Two downward-looking cameras travel just under the surface below a survey boat. You have the box around them; lid and window exist. Two a year.

Zero is the middle of the underside.

- **Lid:** flat, 175 mm square, at z = 67. M4 screws at (±82.5, ±30) and at x = -50, 0 and 50 with y = ±82.5. It seals on a 185 x 2 mm O-ring.
- **Camera plate:** 78 x 147 mm, underside at z = 63, M3 screws at (±11, ±68). The cameras hang 45 mm below it and fill 87 x 121 mm.
- **Window:** 96 x 120 x 5 mm with 15 mm corners, bonded in. The view needs 84 x 108 mm. No air may collect under it.
- **Echo sounder bracket:** two M4 screws in the +y side at x = ±14, z = 45.

Tow drag is 60 N. It must stay dry 1 m down, and cables need room beside the cameras.

Seal groove, window seat and threads all need accurate faces, and two a year pay for no mould. I mill the box from ASA: window seat and lower edge from below, then pockets, seal groove and lid threads from above.

It is 175 mm square to match the lid. The 13 mm walls hold the M4 threads with the O-ring groove inside them. That groove is 1.55 mm deep and squeezes the 2 mm cord by 0.45 mm. The same walls take the sounder's screws in blind holes, so they can't leak.

Inside, 149 mm square leaves cable bays beside the cameras. Two ledges at z = 63, 36 mm wide, carry the camera plate.

The floor is 8 mm. The window lies flush in a 5 mm deep seat from below, against a 6 mm lip, so it traps no air. At 1 m depth the water presses it on to that lip with about 90 N over the view opening. The lower outside edge is rounded to 12 mm to keep the flow attached.

CAD program (build123d, mm):

```python
"""Camera housing."""

from build123d import *

BAR_PITCH = 30
BOX_Z = 65
BOX_SIDE = 175
BOX_H = 67
BOX_R = 18
BOX_WALL = 13
BOX_FLOOR = 8
BOX_EDGE_R = 12
BOX_SCREWS = [(x, y) for x in (-82.5, 82.5) for y in (-BAR_PITCH, BAR_PITCH)] + [(x, y) for x in (-50, 0, 50) for y in (-82.5, 82.5)]
BOX_THREAD_L, BOX_INNER_R, LEDGE_Z, LEDGE_W, LEDGE_Y, LEDGE_THREAD_L = 15, 12, 63, 36, 62, 8
CORD_INSET = 10.2
CORD_GROOVE_W = 2.5
CORD_GROOVE_DEEP = 1.55
VIEW_L, VIEW_W, VIEW_R, PANE_LAP, PANE_T, PANE_GAP = 84, 108, 11, 6, 5, 0.4  # the pane lies flush, so that it traps no air
CAMERA_PLATE_SCREWS = [(x, y) for x in (-11, 11) for y in (-68, 68)]
SOUNDER_SCREW_Z = BOX_Z + 45
SOUNDER_WALL_YS = (-14, 14)
SOUNDER_THREAD_L = 9.3


def holes(d, spots, top, deep, plane=Plane.XY):
    """Round holes in the part being built, from top down along the plane's normal."""
    with BuildSketch(plane.offset(top)) as rounds:
        with Locations(*spots):
            Circle(d / 2)
    extrude(rounds.sketch, amount=-deep, dir=plane.z_dir, mode=Mode.SUBTRACT)


def slab(outline, z0, z1, mode=Mode.ADD, plane=Plane.XY):
    """A flat outline, laid on a plane and extruded from z0 to z1."""
    extrude(plane.offset(z0).location * outline, amount=z1 - z0, dir=plane.z_dir, mode=mode)


def polygon(corners):
    """A closed outline; a corner with a third number is rounded to that radius."""
    with BuildSketch() as outline:
        with BuildLine():
            Polyline(*[c[:2] for c in corners], close=True)
        make_face()
        for corner in corners:
            if len(corner) > 2:
                fillet(outline.vertices().sort_by_distance((*corner[:2], 0))[0], corner[2])
    return outline.sketch


def oblong(length, width, radius, at=(0, 0)):
    with BuildSketch() as outline:
        with Locations(at):
            RectangleRounded(length, width, radius)
    return outline.sketch


def box_outline(inset=0):
    return oblong(BOX_SIDE - 2 * inset, BOX_SIDE - 2 * inset, BOX_R - inset / 2)


def cord_band(width):
    with BuildSketch() as band:
        for grow, mode in ((width / 2, Mode.ADD), (-width / 2, Mode.SUBTRACT)):
            RectangleRounded(BOX_SIDE - 2 * (CORD_INSET - grow), BOX_SIDE - 2 * (CORD_INSET - grow), BOX_INNER_R + BOX_WALL - CORD_INSET + grow, mode=mode)
    return band.sketch


def housing_pockets():
    """Each with the height of its floor."""
    inside = BOX_SIDE - 2 * BOX_WALL
    half = inside / 2
    quarter = [(half, half, BOX_INNER_R), (LEDGE_W / 2, half, BOX_INNER_R - 2), (LEDGE_W / 2, LEDGE_Y, 2)]
    well = polygon([(sx * a, sy * b, r) for sx, sy in ((1, 1), (-1, 1), (-1, -1), (1, -1)) for a, b, r in quarter[::sx * sy]])
    return [(oblong(inside, inside, BOX_INNER_R), LEDGE_Z), (well, BOX_FLOOR), (oblong(VIEW_L, VIEW_W, VIEW_R), PANE_T)]


def pane_outline(gap=0):
    return oblong(VIEW_L + 2 * (PANE_LAP + gap), VIEW_W + 2 * (PANE_LAP + gap), VIEW_R + 4 + gap)


with BuildPart() as housing:
    slab(box_outline(), 0, BOX_H)
    fillet(housing.faces().sort_by(Axis.Z)[0].edges(), BOX_EDGE_R)
    for outline, floor in housing_pockets():
        slab(outline, floor, BOX_H, Mode.SUBTRACT)
    slab(pane_outline(PANE_GAP), 0, PANE_T, Mode.SUBTRACT)
    slab(cord_band(CORD_GROOVE_W), BOX_H - CORD_GROOVE_DEEP, BOX_H, Mode.SUBTRACT)
    holes(4, BOX_SCREWS, BOX_H, BOX_THREAD_L)
    holes(3, CAMERA_PLATE_SCREWS, LEDGE_Z, LEDGE_THREAD_L)
    holes(4, [(x, SOUNDER_SCREW_Z - BOX_Z) for x in SOUNDER_WALL_YS], -BOX_SIDE / 2, -SOUNDER_THREAD_L, Plane.XZ)

result = housing.part
```
